Core of a palm-sized robot: it holds motors, cell, speaker and main board. Datum: axis at desk level; y rearward, z up, mm.
- Stands on a tray at z 4.5; 1.4 x 6 screws come up from z 1.6 at (±9.2, -5) and (±4.2, 9.8).
- Closes the beds of two motors, 6 diameter, at y 4, z 11.75, x ±1.7 to ±9.7. They may not turn or lift, whatever the scatter of the mouldings.
- Holds down a board whose top is at z 2.9; its 14-way flat cable rises at y -8.
- Speaker 6 x 2.2 x 9 faces forward; cell 17 x 14 x 6 needs room to swell.
- Main board: underside z 24.3, 1.2 holes at (±9.9, -5.3), parts hanging to z 21.8 behind the cell and to z 22.55 over it.
- Rear shell screw, 1.4 x 6, at z 13.8, head seated at y 15.85.
- Room: radius 12.6 at the sensor boards and light strip, 13.8 at front and rear, 14.4 at the sides; wheels beyond x ±9.9, from y -1.75 to 9.75, up to z 11.5.
- 30,000 yearly.

The motors' tops lie at z 14.75, so a 1.0 mm shelf there can close their beds below and carry the cell above. Round it runs a wall of 12.6 mm radius, up to the main board, which sits on the rim and two pegs. This leaves 2.55 mm over the cell; the board's sockets take 1.75 mm of it, so the cell may swell by 0.8 mm. Notches in the rim clear sockets and plugs.

A plain half-bed would leave a small can loose and crush a large one. Each outer bed therefore has a rib 0.2 mm high near the motor's front end, and the four screws flatten it. I estimate 4 to 30 N of clamp over the scatter, still to be tested. End stops keep the cans from sliding.

Posts with 1.1 mm pilot holes take the screws, three feet press on the lower board, and a pocket with a window holds the speaker. White ABS, injection moulded, gives all this in one piece. The rear posts are cored from above.

The part in CadQuery (millimetres):

```python
"""Inner frame. The white core: a drum with a shelf that closes the motors' beds and carries the cell; the main board lies on its rim."""

import math
import cadquery as cq

DRAFT = 0.8
SLOPE = math.tan(math.radians(DRAFT))
HOST_R = 16
PANEL_R = 14.85
PANEL_WALL = 1.05
SENSOR_ANGLES = (29, -29, 151, -151)
REAR_SCREW_Z, REAR_SCREW_SEAT = 13.8, 15.85
WHEEL_Y = 4
TYRE_BORE = 8.5
TYRE_CORD = 1.5
SHAFT_SQUEEZE = 0.15
TYRE_R = TYRE_BORE / 2 + TYRE_CORD
MOTOR_D = 6
MOTOR_LONG = 8
MOTOR_X = 9.7
SHAFT_D = 0.8
MOTOR_Z = 2 * TYRE_R + SHAFT_D / 2 - SHAFT_SQUEEZE
CORE_R = 12.6
CORE_WALL = 1.0
CHASSIS_WALL = 1.1
FLOOR = 1.0
CHASSIS_TOP = 4.5
CHEEK_X, WELL_Y, CRADLE_X, CRADLE_W = 9.8, -2.2, (5.8, 9.15), 7.8
CRUSH_RIB_HIGH, CRUSH_RIB_LONG = 0.2, 1.3
LINE_Z = FLOOR + CHASSIS_WALL
LINE_FEET = ((1.6, 8.6), (-5.8, -5.7), (0, -10.4))
SCREW_LONG = 6
PILOT_D = 1.1
FRONT_SCREWS, REAR_SCREWS, SCREW_SEAT, POST_D, POST_CORE = ((9.2, -5), (-9.2, -5)), ((4.2, 9.8), (-4.2, 9.8)), 1.6, 3.4, (1.4, 5.5)
CORE_SCREWS = FRONT_SCREWS + REAR_SCREWS
SHELF_Z = MOTOR_Z + MOTOR_D / 2
SHELF_TOP = SHELF_Z + CORE_WALL
BOARD_Z = 24.3
BOARD_T = 0.8
BOARD_PEGS, PEG_HOLE, PEG_PLAY, NOTCH_Z = ((-9.9, -5.3), (9.9, -5.3)), 1.2, 0.14, 21.5
STRIP_TAB = 2.9
SPEAKER, SPEAKER_Y, SPEAKER_Z, GRILLE = (6, 2.2, 9), -10.8, 7.4, (4.6, 8.0)
USB = (7.5, 5.0, 2.5)
SWITCH = (2.9, 3.5, 1.35)
SWITCH_Y = -1.2
CELL_PLUG_ANGLE = -120
SPEAKER_PLUG_ANGLE = 120
RIBBON_WAY = 0.5
LINE_WAYS = 14
STRIP_WAYS = 12
LINE_GAP, STRIP_GAP = ((ways + 1) * RIBBON_WAY + 0.7 for ways in (LINE_WAYS, STRIP_WAYS))  # the width of their ways
RIBBON_SLOT = 1.2
SHELF_SLOT_Y = -8.0


def level(z):
    return cq.Workplane("XY", origin=(0, 0, z))


def facing(angle, far):
    """An upright plane that looks outward, this many degrees from the robot's front and this far from its axis."""
    s, c = math.sin(math.radians(angle)), math.cos(math.radians(angle))
    return cq.Workplane(cq.Plane(origin=(far * s, -far * c, 0), xDir=(c, s, 0), normal=(s, -c, 0)))


def motor_beds():
    return cq.Workplane("YZ").center(WHEEL_Y, MOTOR_Z).circle(MOTOR_D / 2).extrude(CHEEK_X, both=True)


def speaker_pocket():
    deep = BOARD_Z - SPEAKER_Z
    wide, thick = SPEAKER[0] + 0.04, SPEAKER[1] + 1.2
    return (
        level(BOARD_Z)
        .center(0, SPEAKER_Y + thick / 2)
        .rect(wide + 2 * deep * SLOPE, thick + 2 * deep * SLOPE)
        .extrude(-deep, taper=DRAFT)
    )


def core_side_cuts():
    """The speaker's window in front and the pilot hole of the rear screw."""
    window = (
        facing(0, -SPEAKER_Y - 0.3)
        .center(0, SPEAKER_Z + SPEAKER[2] / 2)
        .rect(*GRILLE)
        .extrude(5)
        .edges("|Y")
        .fillet(1.5)
    )
    pilot = (
        facing(180, REAR_SCREW_SEAT - SCREW_LONG - 0.6)
        .center(0, REAR_SCREW_Z)
        .circle(PILOT_D / 2)
        .extrude(SCREW_LONG + 1)
    )
    return window, pilot


below, above, room = SHELF_Z - CHASSIS_TOP, BOARD_Z - SHELF_TOP, CORE_R - CORE_WALL - 0.35
core = (
    cq.Workplane("XZ")
    .polyline([
        (0, SHELF_Z), (room, SHELF_Z), (room + below * SLOPE, CHASSIS_TOP), (CORE_R - below * SLOPE, CHASSIS_TOP), (CORE_R, SHELF_Z), (CORE_R, SHELF_TOP),
        (CORE_R - above * SLOPE, BOARD_Z), (room + above * SLOPE, BOARD_Z), (room, SHELF_TOP), (0, SHELF_TOP),
    ])
    .close()
    .revolve(360, (0, 0), (0, 1))
)

# openings for the wheels and the motors' towers
opening = (
    level(CHASSIS_TOP)
    .polyline([(7, WELL_Y - 0.1), (HOST_R, WELL_Y - 0.1), (HOST_R, 16.4), (14, 16.4), (7, 8.2)])
    .close()
    .offset2D(below * SLOPE, "intersection")
    .extrude(below, taper=DRAFT)
)
core = core.cut(opening).cut(opening.mirror("YZ"))

# screw posts, rear pilaster, speaker pocket
pilaster = PANEL_R - PANEL_WALL - 0.1 - room - 0.2
core = (
    core
    .union(level(SHELF_Z).pushPoints(CORE_SCREWS).circle(POST_D / 2).extrude(-below, taper=DRAFT))
    .union(level(SHELF_Z).center(0, room + 0.2 + pilaster / 2).rect(3.2, pilaster).extrude(-below, taper=DRAFT))
    .union(level(SHELF_Z).center(0, room + 0.2).box(3.2, pilaster, CORE_WALL, centered=(True, False, False)))
    .union(
        level(SHELF_Z)
        .center(0, SPEAKER_Y + (SPEAKER[1] - 0.9) / 2)
        .rect(SPEAKER[0] + 2.3, SPEAKER[1] + 0.9)
        .extrude(SPEAKER_Z - CORE_WALL - SHELF_Z, taper=DRAFT)
    )
)

# feet that hold the line board on the chassis's floor
foot = SHELF_Z - LINE_Z - BOARD_T
core = core.union(level(SHELF_Z).pushPoints(LINE_FEET).circle(0.6 + foot * SLOPE).extrude(-foot, taper=DRAFT))

# boss of the rear screw
core = core.union(level(SHELF_Z - 2.6).center(0, 8.4).box(3.0, room - 8.0, 2.6, centered=(True, False, False)))

# upper halves of the motors' beds
cradle = MOTOR_D / 2 - 0.1
core = core.union(
    level(SHELF_Z - cradle)
    .pushPoints([(s * x, WHEEL_Y) for s in (1, -1) for x in CRADLE_X])
    .box(1.0, CRADLE_W, cradle, centered=(True, True, False))
)
core = core.cut(motor_beds())

# crush ribs
for s in (1, -1):
    core = core.union(
        cq.Workplane("YZ", origin=(s * CRADLE_X[1], 0, 0))
        .center(WHEEL_Y, SHELF_Z)
        .polygon(4, 2 * CRUSH_RIB_HIGH)
        .extrude(CRUSH_RIB_LONG / 2, both=True)
    )

# the motors' end stops
core = core.union(
    level(SHELF_Z - 1.2)
    .pushPoints([(s * x, WHEEL_Y) for s in (1, -1) for x in (MOTOR_X - MOTOR_LONG - 0.55, MOTOR_X + 0.55)])
    .box(1.0, 2.4, 1.2, centered=(True, True, False))
)

# guard under the switch
core = core.union(
    level(SHELF_Z).center(room + 0.3 + 1.75 / 2, -0.4).rect(1.75, 8.8).extrude(NOTCH_Z - SHELF_Z, taper=DRAFT)
)

# posts of the main board
core = (
    core
    .union(level(SHELF_TOP).pushPoints(BOARD_PEGS).circle(PEG_HOLE / 2 + 0.45).extrude(above, taper=DRAFT))
    .union(level(BOARD_Z).pushPoints(BOARD_PEGS).circle((PEG_HOLE - PEG_PLAY) / 2).extrude(BOARD_T))
)
core = core.edges(">Z").chamfer(0.2)

core = core.cut(speaker_pocket())
for side_cut in core_side_cuts():
    core = core.cut(side_cut)

notches = [(a, 0, STRIP_TAB + 0.3, SHELF_TOP + 0.3) for a in SENSOR_ANGLES]  # for the sensors' tabs, then the switch, the socket, the strip's tail and the two plugs
notches += [(*notch, NOTCH_Z) for notch in ((90, SWITCH_Y, SWITCH[1] + 2.0), (180, 0, USB[0] + 5), (-90, 0, STRIP_GAP), (CELL_PLUG_ANGLE, 0, 5.8), (SPEAKER_PLUG_ANGLE, 0, 4.4))]
for angle, aside, wide, low in notches:
    deep = BOARD_Z - low
    half = (wide + 0.3) / 2
    half_low = half - deep / math.tan(math.radians(89))
    core = core.cut(
        facing(angle, room - 2)
        .center(aside, BOARD_Z)
        .polyline([(-half, 0), (-half_low, -deep), (half_low, -deep), (half, 0)])
        .close()
        .extrude(4)
    )

core = core.cut(
    level(CHASSIS_TOP).pushPoints(CORE_SCREWS).circle(PILOT_D / 2).extrude(SCREW_SEAT + SCREW_LONG + 0.7 - CHASSIS_TOP)
)

# the rear posts are cored from above; on the front ones stand the board's
core = core.cut(level(SHELF_TOP).pushPoints(REAR_SCREWS).circle(POST_CORE[0] / 2).extrude(-POST_CORE[1], taper=DRAFT))

# way for the line board's flat cable
core = core.cut(
    level(SHELF_Z).center(0, SHELF_SLOT_Y).rect(LINE_GAP, RIBBON_SLOT).extrude(CORE_WALL).edges("|Z").fillet(0.4)
)

result = core
```
